A pump rod passes through the top plate of a spar. Its bearing must sit low, because the rod's top joint dips below the plate on each stroke. This part carries the bearing.

- Datum: the plate's upper face, on the axis; depths run down.
- Plate: 19 mm thick, 102.4 mm bore, four M5 threads on 117 mm.
- The joint reaches 80 mm down. Its cross pin reaches 37.8 mm from the rod's axis, down to 18 mm. Below that the joint stays within 26 mm of the axis.
- The bearing is 31.75 mm across and 41.3 long, centred 123 mm down. Two 58 mm washers on it, 14.5 mm apart, slide on a floor between them.
- Rod, joint and bearing shift up to 9 mm sideways.
- The pump cylinder's mouth starts 40.5 mm down, with a 101.2 mm bore. Air must pass in and out there.
- Spray. One a year.

The 9 mm shift sets the inside widths. The washers need 58 + 18 = 76 mm of bore, and the bearing needs a 50 mm hole in the floor. The cross pin sweeps out to 46.8 mm, so the top 22 mm opens into a wider cup of 96 mm bore. Below the pin the joint sweeps out to 26 + 9 = 35 mm, inside the 38 mm radius of the narrower bore.

The floor starts at 116 mm, which keeps the bearing's top 22 mm below the joint at its lowest. At 14 mm thick, it leaves 0.5 mm of play between the washers.

Outside, the lower part is 88.9 mm across. It hangs inside the cylinder's mouth with about 6 mm all round for air. The 102 mm cup ends 26 mm down, above the mouth. A 4 mm rim takes the four screws.

Everything but the screw holes is round, so I turn it from 6061, which stands spray, in two chuckings.

CAD program (CadQuery, mm):

```python
"""Bearing well."""

import cadquery as cq

PIPE_BOLTS = 4
WELL_D, WELL_BORE, WELL_DEPTH, WELL_RIM_D, WELL_RIM_T, WELL_PCD = 88.9, 76, 116, 130, 4, 117  # takes the rod end at the foot of the stroke
CUP_D, CUP_BORE, CUP_DEPTH, CUP_FLOOR = 102, 96, 22, 4  # its mouth is wider, round the clevis pin
WELL_FLOOR, WELL_HOLE, WELL_LEAD = 14, 50, 1
WELL_FOOT = -WELL_DEPTH - WELL_FLOOR
CLEAR = {4: 4.5, 5: 5.5, 6: 6.6, 8: 9, 10: 11, 12: 13.5, 16: 17.5, 20: 22}


def turned(*profile):
    """A body of revolution about z, from its half section (r, z)."""
    return cq.Workplane("XZ").polyline(profile).close().revolve(360, (0, 0, 0), (0, 1, 0))


def well_outside():
    """Half section from the foot up to the rim."""
    step = -CUP_DEPTH - CUP_FLOOR
    return [(WELL_D / 2 - WELL_LEAD, WELL_FOOT), (WELL_D / 2, WELL_FOOT + WELL_LEAD), (WELL_D / 2, step), (CUP_D / 2 - WELL_LEAD, step),
            (CUP_D / 2, step + WELL_LEAD), (CUP_D / 2, 0), (WELL_RIM_D / 2, 0)]


def well_inside():
    """Half section from the mouth down to the floor."""
    return [(CUP_BORE / 2 + WELL_LEAD, WELL_RIM_T), (CUP_BORE / 2, WELL_RIM_T - WELL_LEAD), (CUP_BORE / 2, -CUP_DEPTH), (WELL_BORE / 2, -CUP_DEPTH),
            (WELL_BORE / 2, -WELL_DEPTH)]


bolt_holes = (
    cq.Workplane("XY")
    .polarArray(WELL_PCD / 2, 180 / PIPE_BOLTS, 360, PIPE_BOLTS)
    .circle(CLEAR[5] / 2)
    .extrude(WELL_RIM_T)
)

result = turned(
    *well_outside(), (WELL_RIM_D / 2, WELL_RIM_T), *well_inside(), (WELL_HOLE / 2, -WELL_DEPTH), (WELL_HOLE / 2, WELL_FOOT)
).cut(bolt_holes)
```
